Deck crews steady a 1,500 kg underwater vehicle by a line at its nose, and need an eye there with a clear opening of at least 120 mm, wholly ahead of the nose tip. The eye stands on a flat titanium deck that starts 165 mm aft of the tip and has four M10 threads, 198 and 290 mm aft and 32 mm each side of centre; the hull leaves it a hollow 208 mm wide and 21 mm high above that deck, higher over the threads, ending 316 mm aft. The line pulls upward with up to 3,000 N, 142 mm ahead of the tip, in sea water and with no coating to renew; two are made a year.

An upward pull bends the eye like a diving board, so thickness counts most. The hollow allows 21 mm; the eye is 20 mm titanium grade 2 plate, cut by laser in one flat piece and bare in sea water.

The opening is 140 mm across, centred 72 mm ahead of the tip, so it ends 2 mm ahead of it. The rim is 22 mm wide. Behind it the plate narrows to 100 mm and then widens to 140 mm where it meets the deck.

The worst section is at the front screws: 3,000 N × 340 mm / 7,867 mm³ = 130 MPa, against a yield of about 275 MPa. The plate runs on to 310 mm, and its heel presses on the deck. That lever keeps each front screw to about 5.9 kN. The four holes are 11 mm.

The part in CadQuery (millimetres):

```python
"""Nose eye. X runs aft from the nose tip, Z up from the vehicle's keel; the top of the deck is at Z = 766."""

import math

import cadquery as cq

NOSE_JOINT = 165
BROW = 756
PLATE = 10
EYE_X, EYE_D, EYE_R, EYE_END, EYE_T, EYE_ROOT = -72, 140, 92, 310, 20, 70
EYE_BOLTS = [(x, y) for x in (198, 290) for y in (-32, 32)]


def both_sides(half):
    return half + [(x, -y) for x, y in half[::-1]]


bow_x = EYE_X + EYE_R * math.cos(math.radians(70))
bow_y = EYE_R * math.sin(math.radians(70))

eye = (
    cq.Workplane("XY", origin=(0, 0, BROW + PLATE))
    .moveTo(bow_x, bow_y)
    .threePointArc((EYE_X - EYE_R, 0), (bow_x, -bow_y))
    .polyline(
        both_sides([(75, -50), (NOSE_JOINT, -EYE_ROOT), (EYE_END, -EYE_ROOT)]),
        includeCurrent=True,
    )
    .close()
    .pushPoints([(EYE_X, 0)])
    .circle(EYE_D / 2)
    .pushPoints(EYE_BOLTS)
    .circle(11 / 2)
    .extrude(EYE_T)
)

result = eye
```
